Please design the wall of an overflowing etch bath. It holds buffered hydrofluoric acid at 25 °C, which is pumped in below at up to 12 litres a minute and must spill evenly over all four sides.

Heights are from the top of the tank's floor, on which the wall stands. That floor is 300 × 480 mm with corners of 20 mm radius. A gutter plate 10 mm thick fits round the wall's outside; its opening has the same outline, and its underside is at 170 mm.

Inside, a carrier rest of 278 × 458 mm stands on the floor, and the open gripper needs 267 × 451 mm down to a height of 214 mm. The wafers' tops are at 243 mm, and at least 30 mm of acid must cover them. A deck begins at 330 mm. The joints to floor and gutter must be tight, and nothing may shed into the acid. We build 12 a year.

Hydrofluoric acid rules out glass and quartz. PVDF resists it, is clean, and can be bent and welded. The wall is one 10 mm strip, bent hot round a form and welded shut at the back, so there is one upright seam instead of four at the corners.

Inside it measures 280 × 460 mm. The carrier rest has 1 mm a side and the open gripper at least 4.5 mm. The corners are 10 mm radius inside and 20 mm outside, to match floor and gutter.

The height is 300 mm, with 90° notches 10 mm deep in the rim. Their points lie at 290 mm, which is 47 mm above the wafers. There are 32 notches at 40 mm pitch, ten in each long side and six in each short one. At 12 litres a minute each carries 0.375 litres, about 7 mm deep, so the acid stays in the notches and leaves on every side.

The gutter plate braces the wall at 170 mm. Below it the acid causes about 0.0032 × 170² / 12 / 16.7 = 0.5 MPa.

The model, in build123d:

```python
"""Etch weir."""

from build123d import *

CUT = Mode.SUBTRACT
PLATE = 10
TANK = (280, 460, 300)
TANK_R, NOTCH, NOTCH_PITCH = 10, 10, 40  # inside radius of the bent walls; the weir's notches


def pad(w, h, r, zs, at=(0, 0), mode=Mode.ADD):
    """A boss or pocket with round corners, between two heights."""
    with BuildSketch(Plane.XY.offset(min(zs))) as outline:
        with Locations(at):
            RectangleRounded(w, h, r)
    extrude(outline.sketch, abs(zs[1] - zs[0]), mode=mode)


def closed_wall(inside, zs):
    """One strip, bent hot round a form and welded shut at the back."""
    pad(inside[0] + 2 * PLATE, inside[1] + 2 * PLATE, TANK_R + PLATE, zs)
    pad(*inside[:2], TANK_R, zs, mode=CUT)


with BuildPart() as wall:
    closed_wall(TANK, (0, TANK[2]))
    for plane, width in zip((Plane.XZ, Plane.YZ), TANK):
        with BuildSketch(plane):
            with Locations((0, TANK[2])), GridLocations(NOTCH_PITCH, 0, width // (2 * NOTCH_PITCH) * 2, 1):
                Polygon((0, -NOTCH), (NOTCH, 0), (-NOTCH, 0), align=None)
        extrude(amount=TANK[1], both=True, mode=CUT)

result = wall.part
```
